On one cheek of a robot's wrist a toothed belt runs between two pulleys, 93 mm over their flanges and 280 mm apart, and this part closes it in. From the front pulley's axis, with x forward, the cheek's flat face is a 110 mm radius that tapers back to two 50 mm corners centred on (-300, ±20). The shaft ends stand 33.5 mm above that face. Midway between the pulleys an eccentric roller, 32 mm high, tightens the belt from inside and can push one run outward by up to 15 mm. M6 threads lie on a 194 mm circle every 45°, except straight behind, and at (-160, ±74), (-245, ±62) and (-322, ±47). The wrist works beside hot seams and fixtures, so the cover must stand spatter, knocks and hose water, and stay within 50 mm of height. Plan on 1,500 a year.

Spatter rules out plastic, and a pressed steel lid would dent onto the belt. I cast a shell in A356 in a gravity die: open underneath, with 2° draft inside and out, so it needs no loose cores. Only the joint face is milled.

It is 41 mm high with a 6 mm roof, which leaves 1.5 mm over the shaft ends. The outline meets the cheek's edge at the joint and draws in slightly above it. A 34 mm radius round the top lets the wrist glance off a fixture, and 28 mm inside keeps the wall even.

Thirteen bosses, each tied to the side wall, take the screws. The heads sit in 11 mm counterbores, only 18 mm above the joint. That protects them from spatter and lets M6 x 30 screws do, with 12 mm in the thread. The bosses stand 6 mm or more off the belt while it runs straight; at the roller's full throw the pushed run still clears the boss at x = -245 by 2 mm.

CAD program (CadQuery, mm):

```python
"""A5 belt cover."""

import math
import cadquery as cq

CLEAR = {3: 3.4, 4: 4.5, 5: 5.5, 6: 6.6, 8: 9, 10: 11, 12: 13.5, 16: 17.5, 24: 26}  # ISO 273


def up(z=0):
    return cq.Workplane(cq.Plane((0, 0, z), (1, 0, 0), (0, 0, 1)))


def down(z=0):
    return cq.Workplane(cq.Plane((0, 0, z), (1, 0, 0), (0, 0, -1)))


def polar(r, degrees, x=0, y=0):
    return x + r * math.cos(math.radians(degrees)), y + r * math.sin(math.radians(degrees))


def ring(d, count, start=0):
    return [polar(d / 2, start + 360 * k / count) for k in range(count)]


# radius round the front pulley's axis, rear end, half its height there, corner radius, screws
RADIUS, TAIL, HALF, CORNER, SIZE = 110, -350, 70, 50, 6
A5_CIRCLE, FLANGE_SCREWS = 194, 7  # the A5 cover's front screws go into the reducer's flange
SCREWS = ring(A5_CIRCLE, 8, -135)[:FLANGE_SCREWS] + [(x, s * y) for x, y in ((-160, 74), (-245, 62), (-322, 47)) for s in (-1, 1)]
COVER_HEIGHT, COVER_WALL, COVER_SEAT, COVER_INSET = 41, 6, 18, 1.5


def belted(circles, at):
    """A wire drawn taut round (x, y, radius), anticlockwise."""
    runs = []
    for (x0, y0, r0), (x1, y1, r1) in zip(circles, circles[1:] + circles[:1]):
        turn = math.degrees(math.atan2(y1 - y0, x1 - x0) - math.acos((r0 - r1) / math.hypot(x1 - x0, y1 - y0)))
        runs.append((polar(r0, turn, x0, y0), polar(r1, turn, x1, y1)))
    wire = at.moveTo(*runs[0][0])
    for (_, b), (c, _) in zip(runs, runs[1:] + runs[:1]):
        wire = wire.lineTo(*b).tangentArcPoint(c, relative=False)
    return wire.close()


def drafted(circles, at, depth, draft=2):
    """A cast pad round circles, whose top is `at`."""
    grown = depth * math.tan(math.radians(draft))
    return belted([(x, y, r + grown) for x, y, r in circles], at.workplane(offset=-depth)).extrude(depth, taper=draft)


def cheek(inset=0):
    return [(0, 0, RADIUS - inset), *((TAIL + CORNER, way * (HALF - CORNER), CORNER - inset) for way in (1, -1))]


room = drafted(cheek(COVER_WALL + 3), up(COVER_HEIGHT - COVER_WALL), COVER_HEIGHT).faces(">Z").edges().fillet(28)
for x, y in SCREWS:  # bosses, each tied to the wall
    out = cq.Vector(x - min(max(x, TAIL + CORNER), 0), y, 0).normalized() * 20
    boss = drafted([(x, -y, SIZE + 3), (x + out.x, -y - out.y, SIZE + 3)], down(-COVER_WALL - 1), COVER_HEIGHT + 5)
    room = room.cut(boss)

cover = drafted(cheek(COVER_INSET), up(COVER_HEIGHT), COVER_HEIGHT).faces(">Z").edges().fillet(34).cut(room)

result = (
    cover.copyWorkplane(up(COVER_HEIGHT))
    .pushPoints(SCREWS)
    .cboreHole(CLEAR[SIZE], 2 * SIZE - 1, COVER_HEIGHT - COVER_SEAT)
)
```
